Behind the slide of a C-frame press, the two side plates need a tie that keeps them from spreading. x is measured from the middle, y back from the load axis, z from the floor.

The plates' inner faces are at x ±305. The plates are 55 thick, and a second tie joins them further back, from y 1,120 to 1,145. Doublers 25 thick lie on them up to z 1,740, and higher up again, but there only as far back as y 330. From z 2,350 upward the connecting rod's lugs swing through.

The worst push comes at mid-stroke. The crank's full torque then puts 690 kN on a rod that leans 64 in 729, so 60 kN goes sideways into the 45-degree gibs, and they spread the plates with 30 kN a side, at about y 75.

An oil distributor, 190 wide, sits on the tie's rear face at y 370, held by two M6 screws at x ±80, z 2,050. Its feed comes through a 22 mm hole in the right side plate at y 382.5, z 2,066. Oil mist and dust are normal. 40 a year.

The tie has to hold two plates at their distance, and a flat plate welded between them does that. It is 610 wide, 500 high and 25 thick, in S235.

It stands from z 1,760 to 2,260 and from y 345 to 370. There it passes 20 mm above the lower doublers and 15 mm behind the upper ones, so it meets the side plates themselves and needs no notches. Its top stays 90 mm below the room for the rod's lugs.

The gibs push 280 mm ahead of the tie, so the plates pry on it, with the second tie 775 mm behind as their other hold. That makes 30 kN x (1 + 280 / 775) = 41 kN, and 41 kN / (500 x 25) = 3.3 MPa. Of the moment, 30 kN x 280 mm = 8.4 kN m, the much stiffer plates take all but about 7%; the tie's 0.6 kN m on 500 x 25² / 6 = 52,000 mm³ adds 12 MPa. At 15 MPa in all, strength is no issue; the height is there to hold the plates parallel over a long weld. On the right, the weld along the rear face leaves 40 mm free at the oil feed's hole, whose edge is only 1.5 mm behind the tie.

The outline is flame-cut, since nothing runs on its edges. Two M6 threads for the distributor are 14 deep in the rear face and stay blind. The tie is relieved and painted with the frame, and its edges are broken by 0.3.

CAD program (build123d, mm):

```python
"""Crown tie, lying on its front face: y is the height above the press's z 1,760, z runs back from its y 345, and x is reversed."""

from build123d import *

SIDES = (-1, 1)
PITCH = {4: 0.7, 5: 0.8, 6: 1, 8: 1.25, 10: 1.5, 12: 1.75, 16: 2, 20: 2.5, 24: 3}
EDGE_BREAK = 0.3  # of edges that a hand meets; on plate and sheet it is ground by hand before painting
PLATE_IN = 305
WALL_T = 25
TIE_H = 500
CROWN_TIE = (345, 1760)
MANIFOLD_Z = 2050
MANIFOLD_SCREW_X = 80
CUT = Mode.SUBTRACT


def block(xs, ys, zs, mode=Mode.ADD):
    with Locations(tuple(sum(span) / 2 for span in (xs, ys, zs))):
        Box(*(abs(b - a) for a, b in (xs, ys, zs)), mode=mode)


def break_edges(plate):
    """All round both faces of a cut plate."""
    levels = plate.edges().group_by(Axis.Z)
    chamfer([*levels[0], *levels[-1]], EDGE_BREAK)


def drill(places, d, depth):
    with Locations(*places):
        Cylinder(d / 2, depth, align=(Align.CENTER, Align.CENTER, Align.MAX), mode=CUT)


def tap(places, d, depth):
    """Blind threads, drilled three pitches deeper."""
    drill(places, d, depth)
    drill(places, d - PITCH[d], depth + 3 * PITCH[d])


with BuildPart() as tie:
    block((-PLATE_IN, PLATE_IN), (0, TIE_H), (0, WALL_T))
    break_edges(tie)
    tap([Pos(s * MANIFOLD_SCREW_X, MANIFOLD_Z - CROWN_TIE[1], WALL_T) for s in SIDES], 6, 14)

result = tie.part
```
